Design the floor between the wet bay and the electronics of a cleaning robot; 120 a year. It carries 7 kg. Millimetres from the body's centre, y rearward; its underside is at z 500.

- Frame posts, 20 x 40: (±238, ±235). Side panels: x ±248.5.
- Front panel's M5 bosses: (±170, -277), z 482.
- Rear panel's inner face: y 308.5; M4 screws at x ±170, -120 and 40, z 482; the last two also take the dock's push.
- Electronics box: M4 at x ±182, y -234 and -58. The leads to its plugs need 200 x 28 about (-42, -13).
- Other M4 feet: (-110, 48/132), (180, 90/170), (-185, 80/180).
- Suction motor at (54, 138): three M5 on an 88 circle, first at 60°. Ways of 42 there and at (54, 62).
- Grommets, 25: (-62, 276), (-215, 30).
- From below, a driver must reach M6 heads at (±85, -235), (±85, -95) and six on a 91 circle about (0, -215), first at 0°.

Everything here is a flat floor with holes, plus screws at front and rear. One laser-cut and bent sheet of S235 does both jobs, and it welds straight to the steel posts.

The sheet is 2 mm thick. At each end a lip 400 mm wide turns down 30 mm. The lips stiffen the front and rear edges and bring metal to z 482, where the panels' screws arrive. The side edges stay flat between the posts. Taken as a plain strip from lip to lip, 585 mm long and only 295 wide beside the slot for the leads, the floor bears its 69 N, spread out, at 26 MPa and sags less than 5 mm; the welds at the posts make that less. The front lip has clearance holes for the M5 screws into the bosses. The rear lip has 5.4 mm holes for pressed-in M4 nuts, since nobody can hold a nut behind a closed panel.

Between the posts the floor widens to x ±247.5, a millimetre short of the side panels, so it cannot push them out. Its notches fit against two faces of each post, which gives the welds their place.

The M6 heads get 16 mm holes, enough for a key or a slim socket. The leads to the plugs share one round-ended slot, whose edge takes a rubber channel.

The part in OpenSCAD (millimetres):

```openscad
/* Shelf. */

$fn = 96;
eps = 0.01;

CLEAR_4 = 4.5;
CLEAR_5 = 5.5;
ARM_Y = -215;  // the arm's first axis, ahead of the body's middle
FOOT_BOLTS = [6, 91];  // a bolt ring: count, circle
HALF_L = 310;
SKIN = 1.5;
FORMED = 3;
HOSE_D = 34;
SHELF_Z = 500;
TRAY_T = 2;
POST_X = 238;
POST_Y = 235;
SECTION = [20, 40];
// outer faces: of the posts, 0.5 short of the side panels, and of the rear lip, on which the rear panel lies
FRAME_X = POST_X + SECTION[0] / 2;
FRAME_Y = HALF_L - SKIN;
INNER_X = POST_X - SECTION[0] / 2;
INNER_Y = POST_Y - SECTION[1] / 2;
// flanges of the trays; x of their screws, and how far under the tray
LIP = 30;
LIP_W = 400;
LIP_SCREW = [170, 18];
BOSS_H = 30;
BOSS_Y = FORMED + BOSS_H - HALF_L;
ARM_RAILS = [-POST_Y, -95];
ARM_BOLT_X = 85;
// through the shelf, under the plugs of the electronics box
CABLE_WINDOW = [200, 28];
WINDOW_AT = [-42, -13];
REAR_WAY = [-62, 276];
SPRAY_WAY = [-215, 30];
WAY_D = 25;
WASTE_Y = 100;
PORT_Y = 38;  // half spacing of the waste lid's ports from the wand and to the suction motor
RISER_X = 54;
DOWN_PIPE = [RISER_X, WASTE_Y - PORT_Y];
SUCTION_AT = [RISER_X, WASTE_Y + PORT_Y];
SUCTION_SCREWS = [3, 88];
BOX_Y = -146;
BOX_FEET = [182, 88];
// a bought unit that is screwed on through its base: its place, half spacing of its threads
FUSE_BLOCK = [[-110, 90], [0, 42]];
STANDBY = [[180, 130], [0, 40]];
CHOPPER = [[-185, 130], [0, 50]];
COUPLING_X = [-120, 40];  // of the dock's screws
CLINCH_HOLE = 5.4;

// Places on a bolt ring about a point.
function ring(bolts, at, start = 0) = [
    for (k = [0 : bolts[0] - 1])
        let (a = start + 360 * k / bolts[0])
            at + bolts[1] / 2 * [cos(a), sin(a)]
];

// A right half, from front to rear, completed to a whole outline.
function mirrored(points) = concat(
    points,
    [for (k = [len(points) - 1 : -1 : 0]) [-points[k][0], points[k][1]]]
);

// Four places about a point, or two if x or y of their half spacing is 0.
function corners(at, half) = [
    for (a = half[0] == 0 ? [0] : [-half[0], half[0]])
        for (b = half[1] == 0 ? [0] : [-half[1], half[1]])
            at + [a, b]
];

// A rectangle in y and z with its two upper corners rounded.
module arch(front, rear, bottom, top, radius) {
    hull() {
        for (y = [front + radius, rear - radius])
            translate([y, top - radius]) circle(radius);
        translate([front, bottom]) square([rear - front, 1]);
    }
}

// A floor of the frame, with a lip bent down at each end; its wings reach to y = wing on each side.
module tray(level, thickness, front, wing) {
    fore = front + 2 * thickness + 1;
    rear = FRAME_Y - 2 * thickness - 1;
    shoulder = LIP_W / 2 + 8;

    translate([0, 0, level])
        linear_extrude(thickness)
            polygon(mirrored([
                [shoulder, fore], [INNER_X, fore + 12],
                [INNER_X, -wing], [FRAME_X - 0.5, -wing],
                [FRAME_X - 0.5, wing], [INNER_X, wing],
                [INNER_X, rear - 20], [shoulder, rear]
            ]));

    rotate([90, 0, 90])
        linear_extrude(LIP_W, center = true)
            difference() {
                arch(front, FRAME_Y, level - LIP, level + thickness, 2 * thickness);
                arch(front + thickness, FRAME_Y - thickness, level - LIP - eps, level, thickness);
            }
}

// Holes down through the floor.
module openings(d, spots) {
    for (spot = spots)
        translate([spot[0], spot[1], SHELF_Z - eps])
            cylinder(d = d, h = TRAY_T + 2 * eps);
}

// Holes through a lip whose front face is at y.
module lip_holes(d, y, xs) {
    for (x = xs)
        translate([x, y - eps, SHELF_Z - LIP_SCREW[1]])
            rotate([-90, 0, 0])
                cylinder(d = d, h = TRAY_T + 2 * eps);
}

module cable_window() {
    translate([WINDOW_AT[0], WINDOW_AT[1], SHELF_Z - eps])
        linear_extrude(TRAY_T + 2 * eps)
            hull()
                for (side = [-1, 1])
                    translate([side * (CABLE_WINDOW[0] - CABLE_WINDOW[1]) / 2, 0])
                        circle(d = CABLE_WINDOW[1]);
}

module shelf() {
    difference() {
        tray(SHELF_Z, TRAY_T, BOSS_Y, INNER_Y);

        cable_window();
        openings(HOSE_D + 8, [SUCTION_AT, DOWN_PIPE]);
        openings(WAY_D, [REAR_WAY, SPRAY_WAY]);
        openings(16, [for (y = ARM_RAILS) for (side = [-1, 1]) [side * ARM_BOLT_X, y]]);
        openings(16, ring(FOOT_BOLTS, [0, ARM_Y]));  // for the driver
        openings(CLEAR_4, corners([0, BOX_Y], BOX_FEET));
        for (unit = [FUSE_BLOCK, STANDBY, CHOPPER])
            openings(CLEAR_4, corners(unit[0], unit[1]));
        openings(CLEAR_5, ring(SUCTION_SCREWS, SUCTION_AT, 60));

        // they take the dock's push into the shelf's lip
        lip_holes(CLINCH_HOLE, FRAME_Y - TRAY_T, COUPLING_X);
        // where the front panel's bosses meet the lip
        lip_holes(CLEAR_5, BOSS_Y, [-LIP_SCREW[0], LIP_SCREW[0]]);
        // for the rear panel
        lip_holes(CLINCH_HOLE, FRAME_Y - TRAY_T, [-LIP_SCREW[0], LIP_SCREW[0]]);
    }
}

shelf();
```
